This part joins both hip drives of a 55 kg walking robot to the deck that carries its upper body. Datum: midway between the hips, on their common axis; x left, y back, z up.

- Hip drives: one each side, flanges 112 mm across at x = ±16. Each has an 85 mm tail that reaches 13 mm further in, and six M5 bolts on a 100 mm circle. Two M3 tie screws on the same circle, at y = ±50, end level with the flange. A plug stands 1.8 mm out of each tail.
- Deck: lies on top at z = 56.5 and reaches from y = -95 to 46.
- Waist drive: above the deck at y = -22. Its plug hangs down to z = 55.2, between y = -43 and -33.
- Cables come down the waist drive's centre and go out through both hip drives. A 1.6 mm lead goes on to a sensor on the deck's front end.
- Rear cover: held from behind at y = 58, z = 0 and 34.
- Loads: 160 N·m peak from each hip drive; 598 N on one hip, 96 mm off centre.
- 20 a year.

The two flanges stand 32 mm apart, so one solid block of that thickness can carry both drives back to back. I mill it from 7075-T6 plate; at 20 a year a casting pattern wouldn't pay.

An 85 mm bore goes right through and centres both tails. Both its mouths have a 0.4 mm chamfer, so that the tail enters and the flange seats flat; a sharp edge would catch the tail, and its burr could hold the flange off. The tails take 26 of the 32 mm, which leaves 6 mm between them for the cables, and 4.2 mm where a plug stands out. The M5 threads go in 11 mm from each side, so opposite holes don't meet. At peak each bolt circle passes 160 / (6 × 0.05) = 533 N a bolt.

The top face has four M5 threads and two dowel holes for the deck. A notch 4 mm deep clears the waist drive's plug. From its floor a 16 mm hole leads the cables down into the bore, and a 6.5 mm hole from the front meets it for the sensor's lead. Two M3 threads behind hold the cover.

The part in CadQuery (millimetres):

```python
"""Pelvis spine."""

import math
import cadquery as cq

HIP_X = 96
WAIST_Y = -22
PITCH = {3: 0.5, 5: 0.8}
DRILL_POINT, LEAD_IN = 0.3, 0.4  # of the diameter, for 118 degrees; chamfer of seats and turned edges
FRAME_DOWEL, FRAME_DOWEL_IN = (4, 12), 5  # locates the frame's screwed joints; how deep it is pressed in

# The leg's joint module
LEG_BACK = 72  # the face that sits on its link
LEG_TAIL, LEG_PCD, LEG_BOLT, LEG_BOLTS = 85, 100, 5, 6

SPINE = HIP_X - 8 - LEG_BACK  # half the thickness
WAIST_DECK = (56.5, 70)
PELVIS_MOUNTS, PELVIS_MOUNT_Y = ((0, 34), (0, 0)), 58
DECK_DOWELS = [(0, y) for y in (-79, 38)]
DECK_SCREWS = [(x, y) for x in (-9, 9) for _, y in DECK_DOWELS]
SPINE_NOTCH = (-48, -10, 4)
IMU_LEAD_Z = 40


def tight(d):
    """The stock reamer that grips an m6 dowel: with the dowel's oversize, by 0.6 to 0.8 per cent at 4 mm."""
    return round(d - min(0.004 * d, 0.03), 2)


def turned(points):
    """A solid of revolution about z from a profile of (radius, z)."""
    return cq.Workplane("XZ").polyline(points).close().revolve(360, (0, 0, 0), (0, 1, 0)).val()


def tap_tool(d, deep):
    """A blind thread, down from the origin. It ends in the drill's point, three pitches under the thread."""
    r = d / 2
    core, floor = r - PITCH[d] / 2, deep + 3 * PITCH[d]
    return turned([(0, 0), (r, 0), (r, -deep), (core, -deep), (core, -floor), (0, -floor - 2 * core * DRILL_POINT)])


def dowel_tool():
    """A blind hole in the piece that the frame's dowels are pressed into."""
    r, deep = tight(FRAME_DOWEL[0]) / 2, FRAME_DOWEL_IN
    core, floor = r - 0.1, deep + 0.6
    return turned([(0, 0), (r + LEAD_IN, 0), (r, -LEAD_IN), (r, -deep), (core, -deep), (core, -floor), (0, -floor - 2 * core * DRILL_POINT)])


def placed(places, tool):
    """The tool at each point of a workplane."""
    return places.eachpoint(lambda loc: tool.moved(loc), True)


def pelvis_spine():
    """Both hip pitch modules bolt to it back to back."""
    top, (y0, y1, deep) = WAIST_DECK[0], SPINE_NOTCH
    outline = [
        (PELVIS_MOUNT_Y, top), (y1 + deep, top), (y1, top - deep), (y0, top - deep), (y0 - deep, top),
        (-86, top), (-86, 32), (-56, 8), (-56, -56), (PELVIS_MOUNT_Y, -56),
    ]
    rounds = [
        (y1, top - deep, 9), (y0, top - deep, 9), (-86, 32, 6),
        (-56, -56, 54), (PELVIS_MOUNT_Y, -56, 54), (-56, 8, 20),
    ]

    # The plate, with the bore for the modules' covers chamfered at both mouths
    body = cq.Workplane("YZ").polyline(outline).close().extrude(SPINE, both=True)
    body = body.cut(cq.Workplane("YZ").circle(LEG_TAIL / 2).extrude(SPINE, both=True))
    body = body.edges("%CIRCLE").chamfer(LEAD_IN)
    for y, z, r in rounds:
        body = body.edges(cq.selectors.NearestToPointSelector((0, y, z))).fillet(r)

    # The modules' bolts, and room for the ties' tips
    for s in (1, -1):
        side = cq.Plane(origin=(s * SPINE, 0, 0), xDir=(0, 1, 0), normal=(s, 0, 0))
        bolts = cq.Workplane(side).polarArray(LEG_PCD / 2, 180 / LEG_BOLTS, 360, LEG_BOLTS)
        ties = cq.Workplane(side).pushPoints([(-LEG_PCD / 2, 0), (LEG_PCD / 2, 0)])
        body = body.cut(placed(bolts, tap_tool(LEG_BOLT, 11))).cut(ties.circle(2).extrude(-1.2))

    # The waist deck's screws and dowels
    deck = cq.Workplane("XY", origin=(0, 0, top))
    body = body.cut(placed(deck.pushPoints(DECK_SCREWS), tap_tool(5, 10)))
    body = body.cut(placed(deck.pushPoints(DECK_DOWELS), dowel_tool()))

    # Threads in the rear face for the shell
    rear = cq.Workplane("ZX", origin=(0, PELVIS_MOUNT_Y, 0))
    body = body.cut(placed(rear.pushPoints([(z, x) for x, z in PELVIS_MOUNTS]), tap_tool(3, 7)))

    # Cable holes
    body = body.cut(cq.Workplane("XY", origin=(0, WAIST_Y, top - deep)).circle(16 / 2).extrude(-24))
    body = body.cut(cq.Workplane("XZ", origin=(0, -86, IMU_LEAD_Z)).circle(6.5 / 2).extrude(-62))
    return body


result = pelvis_spine()
```
